Users change tubes by hand when they change calibre. The spare ones, with a 2 mm hex key, should stand in a rack on top of the gantry.

Datum: middle of the gantry's top bar, x right, y forward from its centre line. The bar is 20 mm wide with a flat top, and takes 3.5 mm screws at x -100 and -24. A corner cap fills the space left of x -121, up to y 14. A post begins at x 15. It carries a bowl that hangs over everything right of x -43. The bowl's underside is 89 mm above the bar's top at y 54, and rises forwards at 28 degrees.

To be held:
- six bullet tubes, 81 mm long, 14.5 mm across under a 15.6 mm collar
- six powder tubes, upside down, 11 mm across under a 12.4 mm shoulder
- the key, with a bent end.

All lift out upwards. They weigh little, but a hand may lean on the front edge with 20 N. We build 100 machines a year.

Every tube has a collar or shoulder, so a flat plate with holes holds them all. I cut it by laser from 2 mm aluminium, tumble the edges and anodise it black.

The bullet tubes' holes are 14.9 mm, which leaves 0.2 mm of play a side and still catches the collar. The powder tubes' are 11.3 mm. Six columns at 19.3 mm leave 4.4 mm of metal between the large holes. The rows are 54 and 74 mm in front of the bar's centre line, and the key hangs in a 3.4 mm hole ahead of them.

The two right-hand columns stand under the bowl. A bullet tube drawn clear of the plate reaches 2 + 81 = 83 mm above the bar's top. Over its rear edge, at y 46, the bowl's underside is at 89 - 8 x tan 28° = 85 mm. That leaves 2 mm, and the tube then leans out forwards. The row can't stand much further back.

The row of large holes is the weak section: 28.6 mm of metal in 118 mm. With 20 N on the front edge, 35 mm away, it sees 700 N mm, or 37 MPa. The alloy yields far above that, so no bent rim is needed.

The left rear corner is cut away to x -119, clear of the cap.

The part in FreeCAD (millimetres):

```python
"""Tube rack. Here y runs to the rear, with the bar's centre line at y 36, and z 0 is the bar's top."""

import FreeCAD as App
import Part
from FreeCAD import Vector

CLEAR = {2: 2.4, 2.2: 2.6, 2.9: 3.3, 3: 3.4, 3.5: 4, 4: 4.5, 4.2: 4.7, 5: 5.5}
POST_Y = 36
CALIBRES = {223: 5.7, 243: 6.2, 264: 6.7, 284: 7.2, 308: 7.8, 338: 8.6}
POWDER_TUBE_SHANK = 11
TUBE_RACK_HOLE = 14.9
RACK_X, RACK_Y, RACK_T, RACK_NECK = (-131, -13), (-53, 46), 2, (-119, 18)
RACK_HOLES, RACK_ROWS, RACK_KEY = [-120.5 + 19.3 * k for k in range(len(CALIBRES))], (-18, -38), (-90, -48)  # the tubes lift out clear of the bowl
RACK_SCREWS = (-100, -24)


def holes(points, d, depth):
    """Upright cylinders to cut, standing on the points."""
    return [Part.makeCylinder(d / 2, depth, Vector(*p)) for p in points]


def slab(corners, thickness):
    """A plate on z 0 through corners (u, v, radius)."""
    points = [Vector(u, v, 0) for u, v, radius in corners]
    shape = Part.Face(Part.makePolygon(points + points[:1])).extrude(Vector(0, 0, thickness))
    for u, v, radius in corners:
        middle = Vector(u, v, thickness / 2)
        shape = shape.makeFillet(radius, [e for e in shape.Edges if e.CenterOfMass.distanceToPoint(middle) < 0.001])
    return shape


(left, right), (front, back) = RACK_X, RACK_Y
rack = slab([(left, front, 4), (right, front, 4), (right, back, 4), (RACK_NECK[0], back, 4), (*RACK_NECK, 2), (left, RACK_NECK[1], 4)], RACK_T)
rack = rack.cut(
    holes([(x, RACK_ROWS[0], 0) for x in RACK_HOLES], TUBE_RACK_HOLE, RACK_T)
    + holes([(x, RACK_ROWS[1], 0) for x in RACK_HOLES], POWDER_TUBE_SHANK + 0.3, RACK_T)
    + holes([(*RACK_KEY, 0)], 3.4, RACK_T)
    + holes([(x, POST_Y, 0) for x in RACK_SCREWS], CLEAR[3.5], RACK_T)
)

result = rack
Part.show(result)
```
